A 2.2 t robot carriage runs on two rails at up to 0.7 m/s, and at each end of each rail something must hold the buffer that catches it. The part stands on a flat steel seat, on the rail's centre line; the seat reaches 35 mm to one side of that line and 85 mm to the other. The buffer is 70 mm across and 70 mm long, has an M10 stud 16 mm long, and must sit with its centre 92 mm above the seat to meet the carriage plate. Two buffers share 540 J, which at half their length means a peak of about 15 kN each, along the rail. Indoors, with welding dust; 160 a year.

The force acts 92 mm above the seat, so the foot sees 15 kN x 92 mm = 1380 N m. A plain upright block answers that without ribs. At 70 mm wide and 40 mm thick along the rail, its foot has a section modulus of 70 x 40² / 6 = 18,700 mm³ and is stressed to 74 MPa, well inside S355.

The width equals the buffer's, and on the rail's line it ends flush with the near edge of the seat. The height of 130 mm backs the whole buffer, whose top is at 127 mm. The block is plasma-cut from plate, with its two upper corners rounded to 10 mm, and welded to the seat. One M10 hole goes right through at 92 mm; the 40 mm of metal holds all of the 16 mm stud.

The part in build123d (millimetres):

```python
"""End stop, drawn lying down: y is the height above the seat, z runs along the rail, and x = 0 is the rail's centre line."""

from types import SimpleNamespace as Sizes
from build123d import *

CENTRE = [(0, 0)]
TRACK = Sizes(x=700, y=1825, length=6000, travel=(-1500, 2900), beam=(200, 160, 8, 16), beam_y=275, floor=60, end=640, window=(-12, 260, 75))
SEAT = Sizes(size=(5900, 120, 20), y=225, rail_y=250, rack_y=177.5, shoulder=8, zero=(500, 1626))
STOP = Sizes(x=2790, size=(40, 70, 130), buffer=(70, 70), z=332)
LOW = (Align.CENTER, Align.CENTER, Align.MIN)
HERE = Location()


def boss(d, z0, z1, places=CENTRE, on=HERE, mode=Mode.ADD):
    with Locations(*[on * Pos(x, y, min(z0, z1)) for x, y in places]):
        Cylinder(d / 2, abs(z1 - z0), align=LOW, mode=mode)


def bore(d, z0, z1, places=CENTRE, on=HERE):
    boss(d, z0, z1, places, on, Mode.SUBTRACT)


def outline(points):
    """A closed sketch through (x, y) or (x, y, corner radius)."""
    flat = [p[:2] for p in points]
    area = sum(a[0] * b[1] - a[1] * b[0] for a, b in zip(flat, flat[1:] + flat[:1]))
    with BuildSketch() as plan:
        Polygon(*(flat if area > 0 else flat[::-1]), align=None)
        for x, y, radius in (p for p in points if len(p) == 3):
            fillet(plan.vertices().sort_by_distance((x, y, 0))[0], radius)
    return plan.sketch


def prism(sketch, z0, z1, on=HERE, mode=Mode.ADD):
    extrude(on * Pos(0, 0, z0) * sketch, z1 - z0, dir=Plane(on).z_dir, mode=mode)


BED_TOP = TRACK.floor + TRACK.beam[1]
STEEL_TOP = BED_TOP + SEAT.size[2]

t, w, h = STOP.size
with BuildPart() as stop:
    prism(outline([(-w / 2, 0), (w / 2, 0), (w / 2, h, 10), (-w / 2, h, 10)]), 0, t)
    bore(10, 0, t, [(0, STOP.z - STEEL_TOP)])

result = stop.part
```
